- Swivel pin for the front caster of a 3.6 kg floor robot.
- Heights from the floor. The chassis bore runs from 32 to 46 and tapers from 5.07 at its foot to 5.36 at its top.
- The plastic fork turns with the pin. Its bore is 4.96, from 25.5 to 32, and is entered from below.
- The roller is 24 in diameter, with its axle 12 up and 7 behind the pin's axis; nothing may touch it.
- An E-clip, DIN 6799 size 4, 0.7 thick, lies on the chassis at 46 and carries the caster when the robot is lifted.
- A circuit board lies 61 up.
- Against a sill, the drive wheels push with up to 29 N, taken at axle height.
- Damp floors.
- Quantity: 60,000 a year.

A sill push of 29 N acts 20 mm below the chassis bore, so the pin bends with 0.58 N m where it leaves the bore. At 5 mm diameter that is 47 MPa, which is little for steel.

At this volume the pin is cold headed from wire in one blow, with no turning. The head is 7.8 mm across and 1.3 mm thick. It bears on the fork from below, so the fork cannot pull off, and it stays about half a millimetre clear of the roller. The shank is 5 mm, a press fit in the fork and free in the chassis.

The clip's groove is rolled: 4 mm in diameter and 0.75 mm wide, starting 0.1 mm above the chassis so that the swivel stays free. The pin ends at 48.5 mm with a chamfer that leads it through both bores. Zinc plating protects it from mop water.

The part in build123d (millimetres):

```python
"""Caster stem."""

from build123d import *

STEM_D = 5
STEM_TOP = 46
STEM_HEAD, STEM_Z, STEM_GROOVE = 7.8, (24.2, 25.5, STEM_TOP + 2.5), (STEM_TOP + 0.1, STEM_TOP + 0.85)  # foot, shoulder and end of the stem


def poly(*corners):
    """A polygon of corners (x, y) or (x, y, radius)."""
    points = [c[:2] for c in corners]
    turning = sum(a[0] * b[1] - a[1] * b[0] for a, b in zip(points, points[1:] + points[:1]))
    with BuildSketch() as s:
        Polygon(*points[::1 if turning > 0 else -1], align=None)
        for c in corners:
            if len(c) > 2:
                fillet(s.vertices().sort_by_distance((*c[:2], 0))[0], c[2])
    return s.sketch


def turned(*profile):
    """A solid of revolution about z from corners (r, z) or (r, z, radius)."""
    with BuildPart() as p:
        revolve(Plane.XZ * poly(*profile), Axis.Z)
    return p.part


r, (foot, shoulder, top), (low, high) = STEM_D / 2, STEM_Z, STEM_GROOVE
with BuildPart() as p:
    add(turned((0, foot), (STEM_HEAD / 2, foot, 0.3), (STEM_HEAD / 2, shoulder), (r, shoulder), (r, low), (2, low), (2, high), (r, high), (r, top - 0.4), (r - 0.4, top), (0, top)))

result = p.part
```
